Two jobs meet in this piece: it closes a track unit's gear case, and it carries the end of the tube that ties the left unit to the right one.

All distances run inboard from the case's open face. The case has a 54 mm bore and four screw places for M4 on a 31.5 mm radius. The axle ends in a sealed 15 × 32 × 9 bearing from 11 to 20 mm, fitted from the inboard end and held on the axle by a circlip 22 mm across its lugs. The bevel wheel's 34 mm hub reaches to 4 mm and its 24 mm circlip to 5 mm.

The tube is 54 mm outside, bored to 50 mm for 24.8 mm at its end, which lies at 18.2 mm; beyond that its bore is 49 mm. It has three holes for M5 screws, evenly spaced, at 30 mm. One of them lies midway between two of the case's four evenly spaced screws, so that the same cap fits left and right.

With half the robot on one belt, the tube joint sees 40 N·m of bending. The bearing takes 450 N. The case holds grease. Twenty a year.

Case, bearing and tube all share the axle's line, so the piece is a turned one: 6061-T6 bar, bored in two chuckings, then drilled and tapped.

Toward the case it has a 54 mm spigot 3 mm long and a 72 mm flange 6 mm thick with four 4.5 mm holes. Inside, a 49 mm bore 11 mm deep clears the wheel's hub and circlip. A 3 mm shoulder with a 28 mm bore stops the bearing. Its seat opens inboard into a 38 mm bore, so bearing and circlip can be fitted after the cap is on.

The tube slides on a 50 mm spigot 24 mm long, which has three M5 threads for its screws. Between the 50 mm outside and the 38 mm bore the wall is 6 mm, which gives the threads their length. Its section modulus is about 8,200 mm³, so 40 N·m makes only 5 MPa in the plain ring. The step behind the spigot is 54 mm, flush with the tube, and leaves it 0.2 mm of end play.

The part in build123d (millimetres):

```python
"""Axle cap. It shuts the gear case, holds the axle's inboard bearing and takes the cross tube on its spigot.
Z runs outboard along the axle and the case's open face lies at z = 100, so a distance inboard from that face is 100 - z."""

import math
from build123d import *

CLEAR = {3: 3.4, 4: 4.5, 5: 5.5, 6: 6.6, 8: 9}  # ISO 273 medium
SLIP = 0.04  # comes off every spigot and pin
LEAD_IN = 0.5
GRIP = 0.02  # N7: comes off every bearing seat in a housing
CASE_R = 36
CASE_Y = 100
CASE_ROOM = (54, 144)  # diameter and floor
CASE_BOLT_R = 31.5
TUBE_D, TUBE_WALL = 54, 2.5  # the cross tube ties the left and the right unit into one frame
TUBE_SEAT = 50
AXLE_CAP = (58, 82, 38)  # end, shoulder and bore of its spigot
AXLE_CAP_FLANGE = 6
CAP_BEARING_Y = 80
TUBE_SCREW_Y, TUBE_SCREWS = 70, (0, 120, 240)


def sind(a):
    return math.sin(math.radians(a))


def cosd(a):
    return math.cos(math.radians(a))


def circle_of(r, count, start=0):
    return [(r * cosd(start + 360 * k / count), r * sind(start + 360 * k / count)) for k in range(count)]


CASE_BOLTS = circle_of(CASE_BOLT_R, 4, 45)
DOWN = (Align.CENTER, Align.CENTER, Align.MAX)
CUT = Mode.SUBTRACT


def outline(points, plane=Plane.XY):
    """A face through (x, y) or (x, y, corner radius)."""
    spots, ends = [Vector(p[0], p[1]) for p in points], []
    for k, p in enumerate(points):
        here, r = spots[k], p[2] if len(p) > 2 else 0
        a, b = (spots[k - 1] - here).normalized(), (spots[(k + 1) % len(spots)] - here).normalized()
        half = a.get_angle(b) / 2
        run = r * cosd(half) / sind(half)
        ends.append((here + a * run, here + (a + b).normalized() * (r / sind(half) - r) if r else None, here + b * run))
    edges = []
    for (start, middle, end), following in zip(ends, ends[1:] + ends[:1]):
        if middle is not None:
            edges.append(Edge.make_three_point_arc(start, middle, end))
        if (following[0] - end).length > 1e-6:
            edges.append(Edge.make_line(end, following[0]))
    face = Face(Wire(edges))
    return plane * (face if face.normal_at().Z > 0 else -face)


def stepped(start, *steps):
    """A turned contour from z = start through (diameter, end z) or (diameter, end z, chamfer at its start, chamfer at its end), as (radius, z).
    A chamfer takes from the radius; a negative one adds to it, as in a bore."""
    points = []
    for d, end, *breaks in steps:
        a, b = breaks or (0, 0)
        points += [(d / 2 - a, start), (d / 2, start + abs(a))] if a else [(d / 2, start)]
        points += [(d / 2, end - abs(b)), (d / 2 - b, end)] if b else [(d / 2, end)]
        start = end
    return [p for k, p in enumerate(points) if not k or math.dist(p, points[k - 1]) > 1e-6]


def half_section(outside, inside=None):
    """The face between two turned contours, to revolve about Z."""
    return outline(outside + (inside or [(0, outside[0][1]), (0, outside[-1][1])])[::-1], Plane.XZ)


def facing(point, way):
    """The place at point whose Z looks along way."""
    return Location(Plane(point, z_dir=way))


C = LEAD_IN
AXLE_CAP_OUT = stepped(AXLE_CAP[0], (TUBE_SEAT - SLIP, AXLE_CAP[1], 1, 0), (TUBE_D, CASE_Y - AXLE_CAP_FLANGE), (2 * CASE_R, CASE_Y, C, 0), (CASE_ROOM[0] - SLIP, CASE_Y + 3, 0, C))
AXLE_CAP_IN = stepped(AXLE_CAP[0], (AXLE_CAP[2], CAP_BEARING_Y, -C, 0), (32 - GRIP, CAP_BEARING_Y + 9, -C, 0), (28, CAP_BEARING_Y + 12), (TUBE_D - 2 * TUBE_WALL, CASE_Y + 3))


def round_tube(d, z):
    """The places of the cross tube's screws on the diameter d, looking outward."""
    return [facing((d / 2 * cosd(a), d / 2 * sind(a), z), (cosd(a), sind(a), 0)) for a in TUBE_SCREWS]


with BuildPart() as cap:
    revolve(half_section(AXLE_CAP_OUT, AXLE_CAP_IN), Axis.Z)
    with Locations(*((x, y, CASE_Y) for x, y in CASE_BOLTS)):
        Cylinder(CLEAR[4] / 2, AXLE_CAP_FLANGE, align=DOWN, mode=CUT)
    with Locations(*round_tube(TUBE_SEAT, TUBE_SCREW_Y)):
        Cylinder(5 / 2, TUBE_SEAT / 4, align=DOWN, mode=CUT)  # M5

result = cap.part
```
